Two nested coil springs cushion a crawler's idler, and their rear ends need a seat on a bulkhead. The bulkhead is 38.1 mm thick and reaches only 57 mm below the springs' axis, with a 60 mm hole on that axis and two M12 × 55 bolts from behind, 52 mm to either side. The outer spring is 150 mm outside and 90 mm inside, the inner one 87.5 and 52.6 mm. An M24 tie bolt runs down the middle and slides back through the seat in recoil; at rest its nut, inside the bulkhead's hole, pulls on the seat. A tube of 50.8 mm outside diameter and 12.7 mm wall, which limits the recoil, is to be welded to the seat's front. The springs press with 80 kN at rest and 102 kN at full recoil.

Since the stop tube is welded on, the seat is S355, turned from a sawn slug. Its diameters then centre everything on one axis.

A spigot of 58 mm enters the bulkhead's hole by 18 mm, and its end takes the tie bolt's nut. The 150 mm flange lies on the bulkhead, so in recoil most of the outer spring's force passes straight through as compression; only at the bottom does the flange overhang, by 18 mm. It is 20 mm thick: the M12 bolts reach 16.9 mm into it and stay 3 mm below the coil that covers them. At rest the tie bolt's nut holds the springs instead of the bulkhead, and the flange bends: the outer spring's share, 60 kN, presses 15.5 mm outside the 89 mm step and makes about 50 N/mm² at its foot, which S355 bears easily.

In front, an 89 mm step 10 mm high centres the outer spring and carries the inner one. A 51 mm boss, 30 mm longer, centres the inner spring and meets the stop tube. The tube pushes over the bulkhead's hole, where spigot, flange and step together are 48 mm thick. The 24.5 mm bore lets the tie bolt slide.

The model, in CadQuery:

```python
"""Rear spring seat."""

import cadquery as cq

BULKHEAD_HOLE = 60
BULKHEAD_BOLT_X = 52
SPRING_D = 150
SEAT_STEP_D = 89
SEAT_STEP = 10
REAR_SEAT_T = 20
SEAT_BOSS_D = 51
SEAT_BOSS = 40
SEAT_SPIGOT = 18
TIE_BORE = 24.5

# flange
seat = (
    cq.Workplane("XY")
    .circle(SPRING_D / 2)
    .extrude(REAR_SEAT_T)
    .faces("<Z").edges().chamfer(2)
    .faces(">Z").edges().chamfer(1)
)

# spring step and boss
seat = (
    seat.faces(">Z").workplane()
    .circle(SEAT_STEP_D / 2)
    .extrude(SEAT_STEP)
    .faces(">Z").edges().chamfer(1)
    .faces(">Z").workplane()
    .circle(SEAT_BOSS_D / 2)
    .extrude(SEAT_BOSS - SEAT_STEP)
    .faces(">Z").edges().chamfer(3)
)

# spigot in the bulkhead hole
seat = (
    seat.faces("<Z").workplane()
    .circle((BULKHEAD_HOLE - 2) / 2)
    .extrude(SEAT_SPIGOT)
    .faces("<Z").edges().chamfer(3)
)

# tie bore and bolt holes
seat = (
    seat.faces(">Z").workplane()
    .hole(TIE_BORE)
    .faces("<Z or >Z").edges(cq.selectors.RadiusNthSelector(0)).chamfer(0.5)
    .faces("<Z").workplane()
    .pushPoints([(-BULKHEAD_BOLT_X, 0), (BULKHEAD_BOLT_X, 0)])
    .hole(12)
)

result = seat
```
